Design the upper beam of a robot's track frame. It carries three pairs of rollers, and the adjustable arm of the front wheel hangs under it.

Datum: x forward, heights from the beam's axis, all on the track's centre plane.
- Roller axles cross at x −166, 123 and 363, in 15.9 mm bosses.
- Three posts, 25.4 mm square, meet it from below at height −12.7, at x 225, −50 and −232.
- Two upright 15.9 mm threaded sleeves at x 300 and 340 hold the arm.
- The belt's lugs pass above at height 20, but aft of the first roller they descend, to 12.8 at x −248.
- Roller hubs start 16 mm from the centre plane.
- The arm brings in 33 N m when the track stalls in reverse.
- Immersed at times; 60 a year.

Stock square tube of 6061, 25.4 × 1.6 mm, matches the posts and fits between the roller hubs. It is sawn to 623 mm, from x −248 to 375, just past the end post and the front axle. Cross holes of 16 mm take bosses and sleeves, drilled in a jig and welded afterwards.

The weakest place is at an upright sleeve hole. With both holes counted as open, the section modulus is about 560 mm³, so 33 N m gives 59 MPa. The welded sleeve lowers that. Its weld also softens the 6061-T6 beside it, from a yield of about 275 MPa to about 105, which still leaves a factor of 1.8.

The tail needs one more cut. A full-height tube reaches 12.7 mm above its axis, and at x −248 the lugs pass at 12.8 mm, so they would rub. The top is therefore milled to a ramp that falls 16 mm over the last 68 mm. This opens the tube, so a 1.5 mm sheet is welded over the cut; it ends level with the tube's top, over 5 mm below the lugs. The end is still 9.4 mm high, and joins the aft post along its full width.

The part in CadQuery (millimetres):

```python
"""Top rail."""

import cadquery as cq

TUBE, TUBE_WALL, TUBE_R = 25.4, 1.6, 1.0
ROLLER_XS = (-166, 123, 363)
RAIL_END, AXLE_BOSS_HOLE = 12, 16
TOP_RAIL = (-248, ROLLER_XS[-1] + RAIL_END)
RAMP_L, RAMP_DROP = 68, 16  # the top rail's tail dips under the guide lugs where they climb from the sprocket
CLAMP_XS = (300, 340)

start, end = TOP_RAIL
tube = (
    cq.Workplane("YZ", origin=(start, 0, 0))
    .rect(TUBE, TUBE)
    .extrude(end - start)
    .edges("|X")
    .fillet(TUBE_R)
)
bore = (
    cq.Workplane("YZ", origin=(start, 0, 0))
    .rect(TUBE - 2 * TUBE_WALL, TUBE - 2 * TUBE_WALL)
    .extrude(end - start)
)
across = (
    cq.Workplane("XZ")
    .pushPoints([(x, 0) for x in ROLLER_XS])
    .circle(AXLE_BOSS_HOLE / 2)
    .extrude(TUBE, both=True)
)
upright = (
    cq.Workplane("XY")
    .pushPoints([(x, 0) for x in CLAMP_XS])
    .circle(AXLE_BOSS_HOLE / 2)
    .extrude(TUBE, both=True)
)

# the ramp's wedge runs on past the top of the tube
ramp = (
    cq.Workplane("XZ", origin=(start, 0, TUBE / 2))
    .polyline([(0, -RAMP_DROP), (2 * RAMP_L, RAMP_DROP), (0, RAMP_DROP)])
    .close()
    .extrude(TUBE, both=True)
)

result = tube.cut(bore).cut(across).cut(upright).cut(ramp)
```
